Inside a greased gearbox, this part turns a valve's shaft through 90°. Heights are from the gearbox's mounting face, along the shaft.
- Shaft: 25 mm, with two opposite 8 mm keys standing 3 mm proud at heights 5 to 55; 400 Nm. With the valve shut, the keys point parallel to the worm's axis; seen from the position cap, the shaft opens anticlockwise.
- Runs in plain 45 mm bores: 5 to 16 in the housing, whose boss ends at 16, and 60 to 69 in the lid. Each is sealed with 2 mm cord.
- Worm: module 2.5, one left-hand start, 33 mm pitch diameter, axis 71.5 mm from the shaft at height 39. Ratio 44:1.
- Stop screws: tips 15 mm to the side of the shaft away from the worm, 36 mm either way, height 39; up to 16 kN each.
- Position cap: a 45 mm collar from height 70, held by a third cord ring, with lugs in the key slots; the hub may reach 74.5.
- Gear room: 61 mm radius.
- 400 a year.

Only 90° is used, so this is a sector of a 44-tooth wheel, with 16 tooth gaps for the travel and its ends. The teeth carry 400 Nm / 55 mm = 7.3 kN from the shaft, and up to 16 kN × 36 mm / 55 mm = 10.5 kN when the worm drives the sector hard against a stop screw. Their 24 mm face is throated and curves round the worm, which therefore bears along lines and not at points.

Ductile iron casts to this shape and takes the load. The casting is turned and broached, and the teeth are cut with a hob of the worm's form.

Two straight flanks, each 15 mm from the axis, meet the stop screws squarely at the two ends of travel. That needs no separate lugs.

The hub is one piece with the sector: 56 mm in the middle, with 44.9 mm journals at both ends, so housing and lid share the side load. Its shoulders at 16 and 59.6 place it between them. Three O-ring grooves lie at 11, 64.5 and 72. The keyways run right through for the broach, and their upper ends take the cap's lugs.

CAD program (CadQuery, mm):

```python
"""Quadrant."""

import math
import cadquery as cq

STEM_D = 25
KEY_W = 8
GROOVE_W = 2.7
GROOVE_DEPTH = 1.5
GEAR_H = 59.5
GEAR_DRAFT = 1.2
LID_GASKET_T = 0.5
LID_Z = GEAR_H + LID_GASKET_T
MODULE, TEETH, PRESSURE_ANGLE, BACKLASH, WORM_PITCH_R = 2.5, 44, 20, 0.2, 16.5
WHEEL_R, LEAD = MODULE * TEETH / 2, math.pi * MODULE
WORM_X, WORM_Z = WHEEL_R + WORM_PITCH_R, 39
WORM_TIP_R = WORM_PITCH_R + MODULE
FACE_W = 24
FLANK = 15
SECTOR_R, THROAT_R = WHEEL_R + MODULE + 1, WORM_PITCH_R - MODULE
GAP_TURNS = [k * 360 / TEETH for k in range(-2, TEETH // 4 + 3)]
JOURNAL_D, HUB_R, HUB_FROM, HUB_SHOULDER, HUB_TO = 45, 28, 6, 16, 74.5
HUB_GROOVES = (11, 64.5, 72)  # their O-rings seal in housing, lid and indicator


def turned(profile):
    """A piece revolved about z from its half section [(r, z), ...]."""
    return cq.Workplane("XZ").polyline(profile).close().revolve(360, (0, 0, 0), (0, 1, 0))


def groove(r, z):
    """The room of an O-ring groove in a face of radius r."""
    return cq.Workplane(origin=(0, 0, z - GROOVE_W / 2)).circle(r + 1).circle(r - GROOVE_DEPTH).extrude(GROOVE_W)


def sector_casting():
    """The quadrant's web; its two straight flanks meet the stop screws."""
    rim_r, neck_r, fillet_r = SECTOR_R + 3, HUB_R + 4, 3
    rim = math.sqrt(rim_r**2 - FLANK**2)  # where a flank ends at the rim
    neck = math.sqrt((neck_r + fillet_r) ** 2 - (FLANK + fillet_r) ** 2)  # where it runs into its fillet
    k = neck_r / (neck_r + fillet_r)
    diagonal = math.sqrt(0.5)
    return (
        cq.Workplane(origin=(0, 0, WORM_Z))
        .moveTo(-FLANK, -rim)
        .lineTo(-FLANK, -neck)
        .tangentArcPoint((-k * (FLANK + fillet_r), -k * neck), relative=False)
        .threePointArc((-neck_r * diagonal, neck_r * diagonal), (k * neck, k * (FLANK + fillet_r)))
        .tangentArcPoint((neck, FLANK), relative=False)
        .lineTo(rim, FLANK)
        .threePointArc((rim_r * diagonal, -rim_r * diagonal), (-FLANK, -rim))
        .close()
        .extrude(FACE_W / 2, both=True, taper=GEAR_DRAFT)
    )


def flank_point(side, height, z):
    """The tooth flank that the worm's thread generates as it rolls by, at z from the middle plane; height runs from 0 at the root to 1 above the rim."""
    x = (1 - height) * math.sqrt(WORM_TIP_R**2 - z**2) + height * (WORM_X - SECTOR_R)  # from the worm's axis
    r, flank = math.hypot(x, z), math.tan(math.radians(PRESSURE_ANGLE))
    thread = side * (LEAD / 4 + BACKLASH / 2 + (WORM_PITCH_R - r) * flank) - MODULE / 2 * math.atan2(z, x)
    contact = (x - WORM_PITCH_R) / (side * flank * x / r - MODULE / 2 * z / r**2)
    turn = (thread - contact) / WHEEL_R
    c, s = math.cos(turn), math.sin(turn)
    return cq.Vector((WORM_X - x) * c - contact * s, (WORM_X - x) * s + contact * c, z)


def root_point(z):
    """The bottom of the round root between two flanks."""
    a, b = flank_point(1, 0, z), flank_point(-1, 0, z)
    return (a + b) * 0.5 + cq.Vector(0, 0, 1).cross(a - b) * 0.4


def tooth_gap():
    """One gap about +x; it curves round the worm, which bears along a line across the face."""
    sections, heights = [], [0, 0.25, 0.5, 0.75, 1]
    for z in [k * (FACE_W + 1) / 8 for k in range(-4, 5)]:
        a, b = ([flank_point(side, height, z) for height in heights] for side in (1, -1))
        flanks = [cq.Edge.makeSpline(points, parameters=heights) for points in (a, b[::-1])]
        sections.append(
            cq.Wire.assembleEdges(
                [
                    cq.Edge.makeThreePointArc(b[0], root_point(z), a[0]),
                    flanks[0],
                    cq.Edge.makeLine(a[-1], b[-1]),
                    flanks[1],
                ]
            )
        )
    return cq.Solid.makeLoft(sections).translate(cq.Vector(0, 0, WORM_Z))


HUB_JOURNAL_R = JOURNAL_D / 2 - 0.05
QUADRANT_LOWER = [(HUB_JOURNAL_R - 0.5, HUB_FROM), (HUB_JOURNAL_R, HUB_FROM + 1), (HUB_JOURNAL_R, HUB_SHOULDER), (HUB_R, HUB_SHOULDER), (HUB_R, WORM_Z - FACE_W / 2)]
QUADRANT_UPPER = [(HUB_R, WORM_Z + FACE_W / 2), (HUB_R, LID_Z - 0.4), (HUB_JOURNAL_R, LID_Z - 0.4), (HUB_JOURNAL_R, HUB_TO - 1), (HUB_JOURNAL_R - 0.5, HUB_TO)]
KEYWAYS = (KEY_W + 0.06, STEM_D + 6.6)  # DIN 6885, sliding fit D10

throat = cq.Solid.makeTorus(WORM_X, THROAT_R, cq.Vector(0, 0, WORM_Z), cq.Vector(0, 0, 1))
throat = throat.rotate(cq.Vector(0, 0, 0), cq.Vector(0, 0, 1), 135)
gap = tooth_gap()
gaps = [gap.rotate(cq.Vector(0, 0, 0), cq.Vector(0, 0, 1), -turn) for turn in GAP_TURNS]

quadrant = (
    sector_casting()
    .intersect(cq.Workplane().circle(SECTOR_R).extrude(HUB_TO))
    .cut(throat)
    .cut(cq.Compound.makeCompound(gaps))
    .union(turned([(0, HUB_FROM), *QUADRANT_LOWER, *QUADRANT_UPPER, (0, HUB_TO)]))
)
for z in HUB_GROOVES:
    quadrant = quadrant.cut(groove(JOURNAL_D / 2, z))
quadrant = quadrant.cut(cq.Workplane().circle(STEM_D / 2).extrude(HUB_TO))
quadrant = quadrant.cut(cq.Workplane().rect(*KEYWAYS).extrude(HUB_TO))

result = quadrant
```
